- One of two opposed jaws that grip burettes, condensers and probes of 5 to 50 mm. The opposite jaw has a single finger, 7.8 mm thick with its cover, at mid-height. It must pass this jaw, so that thin ware is held.
- Datum: centre plane of the clamp, at the hinge line.
- Hinge: 3 mm pin, 3.3 mm off the plane, in a slot 5 mm high. The other jaw's pin is 6.6 mm away.
- Drive: a swivelling barrel nut, 7.94 x 18.5 mm, parallel to the pin, 28 mm forward and 9.5 mm off the plane when shut.
- Its M5 spindle lies square to the plane, with a 7.94 mm collar ending 4 mm off it. The jaw swings open 22.7 degrees.
- On the glass, 82 mm forward: 100 N squeeze, 5 N weight.
- Soft covers of 5.4 mm bore stretch over whatever meets the glass.
- 30,000 a year; splashes and ethanol.

To let the other finger through, this jaw ends in two fingers with axes 25 mm apart, joined by a round bow. With their covers on they too are 7.8 mm thick, so 17.2 mm stays open for a 7.8 mm finger, or 4.7 mm on each side.

The fingers are 5.8 mm thick, so the 5.4 mm covers grip them. They bend inward by 30 degrees, so that the shut jaws close to nothing.

The eye is 4.85 mm thick in the 5 mm slot, which limits droop. 

The barrel nut turns in an 8.1 mm hole through two lugs. Between them an 18 x 9 mm window lets the spindle lean as the jaw swings, and takes its collar when the jaw is shut.

I die-cast the jaw in zinc, as its curved fingers would be slow to machine, and plate it with chrome. At full squeeze I estimate a peak of 180 MPa against a yield of 220, still to be tested.

The model, in CadQuery:

```python
"""Forked jaw."""

from math import cos, radians, sin, tan
import cadquery as cq

DRAFT = 1.5
PIN_Y = 3.3
EYE_HOLE = 3.07
EYE_D, EYE_T = 6.4, 4.85
NUT_X = 28
NUT_Y = 9.5
NUT_HOLE = 8.1
LUG_D = 12
LUG_H = 18.5
WINDOW_L, WINDOW_H = 18, 9
ARM = [(0, -PIN_Y, 6, 4.7), (14, -7, 6.6, 4.7), (24, -NUT_Y, 10.5, 16.5), (32, -NUT_Y, 11, 16.5), (38, -8, 8, 14.5)]  # x, y, thickness, height
FINGER_AT = cq.Location((55.5, -4.5, 0), (0, 0, 1), -5)
FINGER_D, KNEE, KNEE_TURN, KNEE_R, TIP, FORK_R = 5.8, 27, 30, 20, 19, 12.5  # the bow is as thick as the fingers


def crowned(x, y, width, height, crown=0.5):
    """A cast section whose upper and lower edges fall away from the parting line."""
    tip = height - 2 * crown
    return (
        cq.Workplane("YZ", origin=(x, y, 0))
        .moveTo(-width / 2, tip / 2)
        .threePointArc((0, height / 2), (width / 2, tip / 2))
        .lineTo(width / 2, -tip / 2)
        .threePointArc((0, -height / 2), (-width / 2, -tip / 2))
        .close()
        .val()
    )


def finger_path():
    c, s = cos(radians(KNEE_TURN)), sin(radians(KNEE_TURN))
    t = KNEE_R * tan(radians(KNEE_TURN / 2))
    return (
        cq.Workplane("XY")
        .lineTo(KNEE - t, 0)
        .tangentArcPoint((KNEE + t * c, t * s), relative=False)
        .lineTo(KNEE + TIP * c, TIP * s)
    )


def finger(d):
    """A round bar along the finger path, domed at the tip."""
    c, s = cos(radians(KNEE_TURN)), sin(radians(KNEE_TURN))
    end = cq.Plane(origin=(KNEE + TIP * c, TIP * s, 0), xDir=(0, 0, 1), normal=(c, s, 0))
    dome = cq.Workplane(end).sphere(d / 2, angle1=0)
    return cq.Workplane("YZ").circle(d / 2).sweep(finger_path()).union(dome)


FORK_ARM = [*ARM, (*(FINGER_AT * cq.Location((-FORK_R, 0, 0))).toTuple()[0][:2], 5.4, 10.5)]


def window():
    return (
        cq.Workplane("ZX", origin=(NUT_X + 1, -(NUT_Y + LUG_D / 2 + 1), 0))
        .slot2D(WINDOW_L, WINDOW_H, 90)
        .extrude(LUG_D + 2, taper=DRAFT)
    )


def prong_arm(rows):
    """An eye that fills the head's slot, and a plate that swells into two lugs for the barrel nut."""
    plate = cq.Solid.makeLoft([crowned(*row) for row in rows], True)
    eye = cq.Workplane("XY", origin=(0, -PIN_Y, 0)).cylinder(EYE_T, EYE_D / 2)
    lugs = (
        cq.Workplane("XY", origin=(NUT_X, -NUT_Y, 0))
        .cylinder(LUG_H, LUG_D / 2)
        .edges("%CIRCLE")
        .fillet(0.8)
    )
    holes = (
        cq.Workplane("XY")
        .moveTo(0, -PIN_Y)
        .circle(EYE_HOLE / 2)
        .moveTo(NUT_X, -NUT_Y)
        .circle(NUT_HOLE / 2)
        .extrude(LUG_H, both=True)
    )
    return cq.Workplane(obj=plate).union(eye).union(lugs).cut(window()).cut(holes)


fork = (
    cq.Workplane("YZ")
    .moveTo(0, FORK_R)
    .circle(FINGER_D / 2)
    .revolve(180, (0, 0, 0), (-1, 0, 0))
    .union(finger(FINGER_D).translate((0, 0, FORK_R)))
    .union(finger(FINGER_D).translate((0, 0, -FORK_R)))
)
jaw = prong_arm(FORK_ARM).union(cq.Workplane(obj=fork.val().moved(FINGER_AT)))

result = jaw
```
